On our wearable lifting aid a thin cord from an overhead boom keeps each shoulder strap from sagging. Please design the piece that the cord is tied into.

It sits on top of the strap, at the crest of the shoulder. The strap there is 50 mm wide and 1.5 mm thick, with a foam pad glued underneath later. Measured across the strap from its middle, the cord's axis should lie 17 mm to one side and run along the strap. The cord is 4 mm braid, tied with a bowline. Allow a pull of 50 N upward. Nothing hard may lie on the shoulder, and the piece must stay within the strap's width. It gets wet with sweat. The yearly need is 4,000.

With nothing hard allowed on the shoulder, a loop of woven tape is enough: 15 mm wide and 1 mm thick, both selvedges kept, cut with a hot blade that seals its ends.

The tape lies across the strap and turns back over itself in an eye with 5 mm of room, so the 4 mm cord threads through easily. Beyond the eye the two layers lie together for 22 mm, about one and a half tape widths, and one row of box stitching fixes both to the strap. It is sewn before the pad is glued on, so the stitches are covered.

With the eye 17 mm off the middle, the lower layer runs 32 mm back across the strap and ends 15 mm beyond the middle. The whole tab stays inside the 50 mm. The cut length is about 74 mm.

The part in CadQuery (millimetres):

```python
"""Lifter tab. The origin lies on the strap's top face, under the cord's axis; the strap's middle is at x = -17."""

import math
import cadquery as cq

CORD_HOLE = 5
WEBBING = 15
TAPE_THICK = 1
SEAM_GAP = 0.1  # between two layers of one strap that are sewn together


def sin(degrees):
    return math.sin(math.radians(degrees))


def cos(degrees):
    return math.cos(math.radians(degrees))


def polar(centre, radius, angle):
    """The point at that distance and angle from a centre."""
    return centre[0] + radius * cos(angle), centre[1] + radius * sin(angle)


EYE_CLOSE = 30

# A loop up and over a bar, which comes down on the strap again to be sewn
inside = CORD_HOLE / 2
outside = inside + TAPE_THICK
drop = outside * (1 + cos(EYE_CLOSE)) - TAPE_THICK * (1 - cos(EYE_CLOSE)) - 2 * TAPE_THICK - SEAM_GAP

# The axes of the two bends, in the XZ plane
bar = (0, outside)
heel = polar(polar(bar, outside + TAPE_THICK, 90 + EYE_CLOSE), drop / sin(EYE_CLOSE), 180 + EYE_CLOSE)
tail_end = heel[0] - 22

# A loop across the crest of the shoulder strap, which the lifter cord is tied into
result = (
    cq.Workplane("XZ")
    .moveTo(-32, 0)
    .lineTo(0, 0)
    .threePointArc(polar(bar, outside, EYE_CLOSE / 2), polar(bar, outside, 90 + EYE_CLOSE))
    .lineTo(*polar(heel, TAPE_THICK, EYE_CLOSE - 90))
    .threePointArc(polar(heel, TAPE_THICK, EYE_CLOSE / 2 - 90), polar(heel, TAPE_THICK, -90))
    .lineTo(tail_end, heel[1] - TAPE_THICK)
    .lineTo(tail_end, heel[1] - 2 * TAPE_THICK)
    .lineTo(*polar(heel, 2 * TAPE_THICK, -90))
    .threePointArc(polar(heel, 2 * TAPE_THICK, EYE_CLOSE / 2 - 90), polar(heel, 2 * TAPE_THICK, EYE_CLOSE - 90))
    .lineTo(*polar(bar, inside, 90 + EYE_CLOSE))
    .threePointArc(polar(bar, inside, EYE_CLOSE / 2), (0, TAPE_THICK))
    .lineTo(-32, TAPE_THICK)
    .close()
    .extrude(WEBBING / 2, both=True)
)
```
